A gripper's 8 mm piston rod has to drive a crossbar both ways, with up to 264 N pulling down and 314 N pushing up. This part makes that connection. The datum is the top of the crossbar's 4.5 mm web, which has an 8.03 mm bore for the rod and four M3 threads on a 16 mm circle. Walls 27 mm apart stand on either side.

The rod comes up the bore from below, with an M4 thread 8 mm deep in its end. That end must stop exactly 1.5 mm below the datum, because its height sets how wide the fingers open. We need 500 a year, and the rod and crossbar must stay on one axis.

Everything here is round about one axis, so I turn it from 6061-T6 bar: a disc 22 mm across and 3 mm thick on top of the web, with a short pilot below. The pilot is 7.98 mm in diameter and shares the web's bore with the rod, so that one bore lines up all three parts. It is 1.5 mm long, and the rod's end bears on it. One turned length therefore sets the opening, with no adjustment.

An M4 x 10 cap screw goes down through a 4.2 mm hole and has 10 − 4.5 = 5.5 mm in the rod. When the rod pulls, the disc presses straight on the web. When it pushes, the four M3 screws hold the disc down with 314/4 = 79 N each. At 22 mm the disc just carries their heads and clears the walls by 2.5 mm a side. The four 3.2 mm holes are drilled in a jig.

The part in build123d (millimetres):

```python
"""Rod adapter. A disc on top of the web, through which the rod pulls the crossbar down; the disc's underside is z = 0."""

from math import cos, radians, sin
from build123d import *

LEAD_IN = 0.3
M3_CLEAR = 3.2
M4_CLEAR = 4.2
ADAPTER_D, ADAPTER_T, ADAPTER_PCD = 22, 3, 16
ROD_SEAT_D, PILOT_PLAY = 8.03, 0.05  # one reamed bore in the web centres the rod and the adapter
PILOT_H = 1.5  # the rod's end bears on the pilot, which so sets how wide the fingers open


def polar(radius, angle):
    return radius * cos(radians(angle)), radius * sin(radians(angle))


ADAPTER_HOLES = [polar(ADAPTER_PCD / 2, 45 + 90 * k) for k in range(4)]
UP = (Align.CENTER, Align.CENTER, Align.MIN)
DOWN = (Align.CENTER, Align.CENTER, Align.MAX)


def round_edges(part, d):
    return part.edges().filter_by(GeomType.CIRCLE).filter_by(lambda e: abs(2 * e.radius - d) < 1e-3)


pilot_d = ROD_SEAT_D - PILOT_PLAY
with BuildPart() as adapter:
    Cylinder(ADAPTER_D / 2, ADAPTER_T, align=UP)
    Cylinder(pilot_d / 2, PILOT_H, align=DOWN)
    chamfer(round_edges(adapter, ADAPTER_D) + [round_edges(adapter, pilot_d).sort_by(Axis.Z)[0]], LEAD_IN)
    Hole(M4_CLEAR / 2)
    with Locations(*ADAPTER_HOLES):
        Hole(M3_CLEAR / 2)

result = adapter.part
```
